- Closes the inner end of a pool robot's roller and carries its bearing bush.
- Datum: roller axis, at the cap's outer face.
- Roller core: a PVC tube, 80 mm outside and 73.2 mm inside, narrowing inward by 0.6° a side; its end lies 3 mm behind the datum. The joint must be permanent.
- Bush: 13.8 mm across, reaching 7.5 mm in, with an 18 mm lip on the outer face. It may float, but must not slip inward.
- A 10 mm axle passes through.
- A foam float starts 14 mm behind the datum.
- Load: up to 125 N across the axis, when the full robot is set down on one roller. Speed 52 rpm.
- The roller must fill and drain quickly through this end.
- 20,000 a year, in chlorinated water.

The cap joins a PVC tube for good, so it is PVC too and can be solvent-cemented, with no screws. A spigot of 73.1 mm enters the tube with 0.05 mm of clearance a side and follows its taper. A 3 mm rim stops it at the tube's end.

The bush sits in a 14 mm seat, where it floats. Its lip rests on the end of the hub, which keeps it from slipping inward. A shoulder 7.8 mm in stays 0.3 mm clear of its end, so the lip always seats first. The seat is parallel only from 4.2 to 7 mm in, and flares slightly toward its mouth, so 2.8 mm of it carries the load. At 125 N the pressure is 125 / (14 x 2.8) = 3.2 MPa, which is still light for PVC.

A solid disc 10.8 mm thick would sink and cool slowly. The outer face is therefore recessed to a web of 2.8 mm between a hub and an outer ring, each about 3 mm thick behind the rim. Six 2 mm ribs carry the load between them.

Six 9 mm holes between the ribs let the water in and out. The piece is moulded, with recess, ribs and all holes on one half of the tool. It ends 10.8 mm in, clear of the float.

The model, in build123d:

```python
"""Core cap. z = 0 is its outer face, and z runs into the tube."""

import math
from build123d import *

DRAFT = 1
LAND = 7.5  # how far the bush reaches in
CAP_X, CORE_X, CORE_R, CORE_WALL = 7, (10, 171), 40, 3.4
BUSH_D = 14


def tan(degrees):
    return math.tan(math.radians(degrees))


def outline(points, plane=Plane.XY):
    return Wire.make_polygon([plane.from_local_coords(p) for p in points])


def rounded(z, half_x, half_y, radius, x=0, y=0):
    wire = outline([(x - half_x, y - half_y), (x + half_x, y - half_y), (x + half_x, y + half_y), (x - half_x, y + half_y)], Plane.XY.offset(z))
    return wire.fillet_2d(radius, wire.vertices()) if radius else wire


def drafted(z0, z1, half_x, half_y, radius=0, draft=DRAFT, x=0, y=0):
    """A block with round corners, of these half sizes at z0, that narrows toward z1 by its draft."""
    less = abs(z1 - z0) * tan(draft)
    return Solid.make_loft([rounded(z0, half_x, half_y, radius, x, y), rounded(z1, half_x - less, half_y - less, radius and radius - less, x, y)], True)


def spun(shape, count, start=0):
    return [shape.rotate(Axis.Z, start + 360 * k / count) for k in range(count)]


rim, spigot = CORE_X[0] - CAP_X, CORE_R - CORE_WALL - 0.05
with BuildPart() as cap:
    with BuildSketch(Plane.XZ):
        with BuildLine():
            Polyline((BUSH_D / 2 + 0.3, 0), (BUSH_D / 2 + 2.8, 0), (BUSH_D / 2 + 3, 8), (spigot - 3.2, 8), (spigot - 2.6, 0), (CORE_R - 0.8, 0), (CORE_R - 0.05, 0.8), (CORE_R, rim), (spigot, rim),
                     (spigot - 0.08, 10), (spigot - 0.6, 10.8), (BUSH_D / 2 - 0.6, 10.8), (BUSH_D / 2 - 0.5, LAND + 0.3), (BUSH_D / 2 - 0.1, LAND + 0.3), (BUSH_D / 2, LAND - 0.5),
                     (BUSH_D / 2, LAND - 3.3), (BUSH_D / 2 + 0.04, 0.8), close=True)
        make_face()
    revolve(axis=Axis.Z)
    add(spun(drafted(8.5, 1.5, 12.6, 1, 0, DRAFT, x=21.8), 6))
    with PolarLocations(24, 6, 30):
        Hole(4.5)

result = cap.part
```
